A toothed belt runs along the top of each leg, and an idler on a 16 mm post presses on its back. We need the base that carries this post and lets a fitter set the belt's tension by moving it across the leg, 8 mm each way. Set the datum on the leg's flat top, at the post's middle position. Two M6 threads lie in the leg's top, 24 mm ahead of and behind the datum. The post has an M8 thread in its lower end and must stand square. The belt pushes sideways with less than 100 N, 70 mm above the leg. The leg's centre line is 11 mm to one side of the datum, and cables run 40 mm either side of that line. The leg's top is closed there, so nothing may stick out below the base.

Tension is set across the leg, so the two M6 screws get slots in that direction: 6.6 mm wide and 22.6 long, which gives the 16 mm of travel asked. They stand 24 mm ahead of and behind the post. While they are loose the base can twist by about 9° either way, as both slots run the same way and have 0.6 mm of play. That does no harm: the post is round and stands midway between them, and the twisted corners stay within 39 mm of the leg's centre line, clear of the cables. The fitter sets the base straight by eye and tightens both screws.

The post is held by a countersunk M8 from below. Its head needs about 5.5 mm of depth, as I sink it 0.5 mm under the face so that the base lies flat. That calls for an 8 mm plate.

The outline is 38 × 68 mm. Across the leg it leaves nearly 8 mm beyond each slot's end and, at full travel, still clears the cables. The belt's push makes at most 7 N m, which the 38 mm of width bears easily.

S355 is laser cut, then the middle hole is drilled and countersunk. The edges are tumbled and the piece is zinc plated.

The model, in CadQuery:

```python
"""Idler foot. Its slots set the belt's tension."""

import cadquery as cq

PLATE = 8
CLEAR = {3: 3.4, 4: 4.5, 5: 5.5, 6: 6.6, 8: 9}
HEAD_SINK = 0.5
SIDES = (1, -1)
IDLER_FOOT = (38, 68)
IDLER_BOLTS = [(0, s * 24) for s in SIDES]
IDLER_TRAVEL = 16


def countersunk(plane, points, size, sunk=0):
    """Holes for ISO 10642 heads, which lie so far under the face."""
    return plane.pushPoints(points).cskHole(CLEAR[size], 2 * (1.12 * size + sunk), 90)


foot = (
    cq.Workplane("XY")
    .rect(*IDLER_FOOT)
    .extrude(PLATE)
    .edges("|Z")
    .fillet(5)
    .faces(">Z")
    .workplane(origin=(0, 0, PLATE))
    .pushPoints(IDLER_BOLTS)
    .slot2D(IDLER_TRAVEL + CLEAR[6], CLEAR[6])
    .cutThruAll()
)
foot = countersunk(foot.faces("<Z").workplane(origin=(0, 0, 0)), [(0, 0)], 8, HEAD_SINK)

result = foot
```
